Five braided lines, each 0.4 mm thick, run from a spool into a metal cable guide on a hand exoskeleton. This part keeps them off the metal where they enter.

- It sits in a pocket 4.9 mm wide, 12.4 mm high and 3 mm deep, with 1.3 mm corner radii.
- The cable's axis lies 2 mm above the pocket's middle. Behind the pocket the passage is 2.5 mm in diameter.
- Together the lines make a bundle of 1.1 mm. They arrive fanned out, up to 3 mm to either side at 13 mm from the pocket.
- Each line pulls with up to 41 N and slides in both directions.
- Indoor use, 60 a year.

The outer lines come in at up to atan(3/13) = 13°, so each presses sideways on the entry with up to 41 N × sin 13° = 9 N. The part is a nylon plate with one flared eye for them to slide on. PA12 is kind to braided line, and at 60 a year powder printing needs no mould.

The outline is 4.7 × 12.2 mm, which leaves 0.1 mm a side in the pocket for a printed surface and glue. It is 3 mm thick, so it fills the pocket's depth. The eye is 2 mm wide and stands 2 mm above the middle, on the cable's axis. That passes the 1.1 mm bundle freely, yet is narrower than the 2.5 mm passage behind, so the lines meet nylon before metal.

A straight eye has a sharp edge toward the spool, and every stroke drags the outer lines over it with up to 9 N, so they fray and saw into the nylon. The first 2 mm of this eye are therefore flared on a 3 mm radius. At the face the flare leans out by asin(2/3) = 42°, so lines that come in at 13° lie on the curve and clear its rim. It opens the mouth to 3.5 mm and leaves 0.6 mm of face on either side, and a line at 41 N presses with 41 / (3 × 0.4) = 34 MPa, below the 45 MPa or so at which PA12 yields.

The model, in CadQuery:

```python
"""Guide liner. The nylon eye that keeps the lines off the guide's metal, where they come in from the spool. From the middle of the pocket's floor: Y up, Z toward the spool."""

import cadquery as cq

PRINT_PLAY = 0.2
GUIDE_W = 6.5
GUIDE_BOX_H = 14
GUIDE_WALL = 0.8
LINER_T = 3
LINER_R = 1.3
LINER_EYE = 2
FLARE_R, FLARE_L = 3, 2  # of the eye's mouth, toward the spool: radius, depth
LINER_W, LINER_H = GUIDE_W - 2 * GUIDE_WALL, GUIDE_BOX_H - 2 * GUIDE_WALL
GUIDE_SINK = 2  # the pocket's middle lies so far below the cable's axis

liner = (
    cq.Workplane("XY")
    .box(LINER_W - PRINT_PLAY, LINER_H - PRINT_PLAY, LINER_T, centered=(True, True, False))
    .edges("|Z")
    .fillet(LINER_R)
)

# half the eye's section, from its axis
neck = (LINER_EYE / 2, LINER_T - FLARE_L)
mouth = (LINER_EYE / 2 + FLARE_R - (FLARE_R**2 - FLARE_L**2) ** 0.5, LINER_T)
eye = (
    cq.Workplane("XZ", origin=(0, GUIDE_SINK, 0))
    .moveTo(0, 0)
    .lineTo(LINER_EYE / 2, 0)
    .lineTo(*neck)
    .tangentArcPoint(mouth, relative=False)
    .lineTo(0, LINER_T)
    .close()
    .revolve(360, (0, 0), (0, 1))
)

result = liner.cut(eye)
```
